Closes one end of a square heater tank and stands it on its chassis. Distances are from the tank's axis at the tube's end.

- Tube: 88.9 mm square, 3 mm wall, 304 stainless, to be welded tight.
- The chassis face is 52 mm below. It has M4 threads 52 mm to either side, 16 mm beyond the tube's end.
- A heater boss, 44 mm outside and bored 35, is welded outside, 21 mm below the axis and 19 mm to one side.
- Water-glycol at 110 °C; 1.5 bar in test.
- The 520 mm tube grows about 0.8 mm when hot. One end is clamped under 12 mm washers. The other must slide lengthwise on fixed sleeves, 8 mm across and 2.2 mm long, under 13 mm flanges.
- Two a tank, one for each end: 800 a year.

Closing plate and foot can be one piece of folded sheet, which saves a bracket and its weld beside a pressure seam. It is 304, like the tube, laser cut and folded once.

At 1.5 bar a flat plate clamped round an 82.9 mm square sees about 0.308 x 0.15 x 82.9² / t². With 1.9 mm that is 88 MPa; 1.21 mm would reach 217 MPa, past yield. At 1.9 mm the foot also stays thinner than the 2.2 mm sleeves, so their flanges don't pinch it.

The plate stands 2 mm above the tube's top, for a fillet weld. It is 122 mm wide, to reach the threads. The foot turns outward, 26 mm long, and leaves 7 mm under the heater boss.

The foot's slots are 11.5 x 8.5 mm, lengthwise. Round an 8 mm sleeve they give 1.75 mm of travel each way, twice the growth. The clamped end has the same slots under its washers, so one part serves both ends.

The model, in CadQuery:

```python
"""Tank end; x is up, and z runs outward from the tube's end. The heater sits low, and off the middle to pass the one from the other end."""

import cadquery as cq

THICK = 1.9
LARGE_BOSS = (44, 35)
FOOT_L = 26
FOOT_HOLE = 16
FOOT_SLOT = (11.5, 8.5)
TANK = 88.9
TANK_H = 52
TANK_SCREWS = (-52, 52)
HEATER_AT = (19, -21)

width = 2 * TANK_SCREWS[1] + 18
reach = TANK / 2 + 2
height = TANK_H
screws = TANK_SCREWS
hole = LARGE_BOSS[1]
at = HEATER_AT[::-1]

plate = (
    cq.Workplane("XZ")
    .polyline([
        (-height, FOOT_L),
        (-height, 0),
        (reach, 0),
        (reach, THICK),
        (-height + THICK, THICK),
        (-height + THICK, FOOT_L),
    ])
    .close()
    .extrude(width / 2, both=True)
    .edges(cq.selectors.NearestToPointSelector((-height + THICK, 0, THICK)))
    .fillet(THICK)
    .edges(cq.selectors.NearestToPointSelector((-height, 0, 0)))
    .fillet(2 * THICK)
)

slots = (
    cq.Workplane("YZ", origin=(-height, 0, FOOT_HOLE))
    .pushPoints([(y, 0) for y in screws])
    .slot2D(*FOOT_SLOT, angle=90)
    .extrude(THICK)
)
opening = cq.Workplane("XY").center(*at).circle(hole / 2).extrude(THICK)

result = plate.cut(slots).cut(opening)
```
